This part closes the bottom of a control cabinet on a seeding machine and carries it, about 9 kg with contents.

Datum: middle of the front edge; x sideways, y to the rear.
- The shell stands on top. It is 1.5 mm mild steel, 300 x 123 mm outside with 3 mm corner radii. At the open rear its side walls return inward by 15 mm each.
- The rear opening needs a flat rim for a 12 mm wide gasket that starts 1 mm from the outline.
- Frame: four M6 screws at x ±75, y 17 and 45; a foot's M6 stud at (0, 92).
- Valve manifold: M4 screws from below at (20, 63) and (116, 63); its silencer passes at (102, 71), 18 mm opening.
- A second exhaust, G1/8, at (138.5, 92).
- Pressed M4 earth stud at (-98, 49), 4 mm hole. It earths the cabinet, which has 230 V inside, and the frame through the four frame screws.
- Damp shed; 20 a year.

The floor is welded to a mild steel shell, so it is mild steel too: DC01, 1.5 mm, laser cut with every hole in the same pass, folded once and powder coated with the cabinet against the damp. Paint would break the earth path, so the stud, a 10 mm spot round it and a 12 mm spot round each frame hole are masked on the upper side and stay bare. Once the joints are tight, a coat of lacquer over them keeps off rust.

The plate takes the shell's full 300 x 123 outline and its 3 mm corners, so the wall ends stand on it and the weld runs round the outside. At the rear a 15 mm lip turns up to complete the gasket's rim. The gasket ends 13 mm from the outline, which leaves 2 mm of lip beyond it. The gasket's outer 2 mm lie on the bend's 3 mm outside radius, up to 0.8 mm low, so the rim is not flat there as asked. The bend can stay, for the seal holds: the door's edge presses 2 to 3.5 mm from the outline, where the rim is at most 0.2 mm low, and squeezes the 5 mm foam by at least 1.5 mm. The lip is 269 mm long and drops between the shell's returns, 270 mm apart, with half a millimetre each side. Reliefs of 1.5 mm at its ends let the bend form without tearing the corners. Left open, the reliefs and the slits beside the lip would let damp in past the gasket, so the weld fills them too and is ground flush on the rim.

The frame and foot holes are 7 mm for M6, which gives some play after welding. The manifold's are 4.5 mm, and the second exhaust has 10 mm for its G1/8 thread.

The model, in CadQuery:

```python
"""Cabinet floor."""

import cadquery as cq

CLEAR = {3: 3.4, 4: 4.5, 5: 5.5, 6: 6.6}
SPAN = 486
HALF = SPAN / 2
TUBE = 25
RAIL_Y = HALF - TUBE / 2
CROSS_X = 75
TIE_Y = 335
FAR_FOOT_X = 330
DECK_BOLT_HOLE = 7
FEET = [(0, -RAIL_Y), (-FAR_FOOT_X, RAIL_Y), (FAR_FOOT_X, RAIL_Y), (0, TIE_Y)]
CAB_W = 300
CAB_D = 123
SHEET = 1.5
BEND_R = 1.5
LIP = 15
WALL_X = CAB_W / 2
END_LIP = CAB_W - 2 * LIP - 1
CAB_BOLTS = [(s * CROSS_X, y) for s in (-1, 1) for y in (260, 288)]
RELIEF = 1.5
EJECTOR_Y = 335
FLOOR_STUD = (-98, 292)
STUD_HOLE = 4
MANIFOLD_X = 68
MANIFOLD_Y = 322
MANIFOLD_SCREWS = (48, -16)
EJECTOR_T = 20
MANIFOLD_VENT, EJECTOR_VENT, VENT_HOLES = (102, 314), (WALL_X - SHEET - EJECTOR_T / 2, EJECTOR_Y), (18, 10)  # all used air leaves under the floor

MANIFOLD_HOLES = [(MANIFOLD_X + s * MANIFOLD_SCREWS[0], MANIFOLD_Y + MANIFOLD_SCREWS[1]) for s in (-1, 1)]
FLOOR_HOLES = (
    [(p, DECK_BOLT_HOLE) for p in CAB_BOLTS + FEET[3:]] + [(p, CLEAR[4]) for p in MANIFOLD_HOLES] + [(FLOOR_STUD, STUD_HOLE)]
    + list(zip((MANIFOLD_VENT, EJECTOR_VENT), VENT_HOLES)))


def cabinet_end(holes):
    """A plate that closes the shell, lying on z = 0, with a lip turned up between the shell's lips."""
    root = CAB_D - SHEET - BEND_R
    plate = (
        cq.Workplane("XY")
        .center(0, CAB_D / 2)
        .rect(CAB_W, CAB_D)
        .extrude(SHEET)
        .edges("|Z")
        .fillet(BEND_R + SHEET)
    )
    notch = (
        cq.Workplane("XY")
        .center(0, root - RELIEF + LIP / 2)
        .rect(END_LIP + 2 * RELIEF, LIP)
        .extrude(SHEET)
    )
    plate = plate.cut(notch)
    for (x, y), d in holes:
        plate = plate.cut(cq.Workplane("XY").center(x, y - HALF).circle(d / 2).extrude(SHEET))
    lip = (
        cq.Workplane("YZ")
        .moveTo(root - RELIEF, 0)
        .lineTo(root, 0)
        .tangentArcPoint((CAB_D, SHEET + BEND_R), relative=False)
        .lineTo(CAB_D, LIP)
        .lineTo(CAB_D - SHEET, LIP)
        .lineTo(CAB_D - SHEET, SHEET + BEND_R)
        .tangentArcPoint((root, SHEET), relative=False)
        .lineTo(root - RELIEF, SHEET)
        .close()
        .extrude(END_LIP / 2, both=True)
    )
    return plate.union(lip)


result = cabinet_end(FLOOR_HOLES)
```
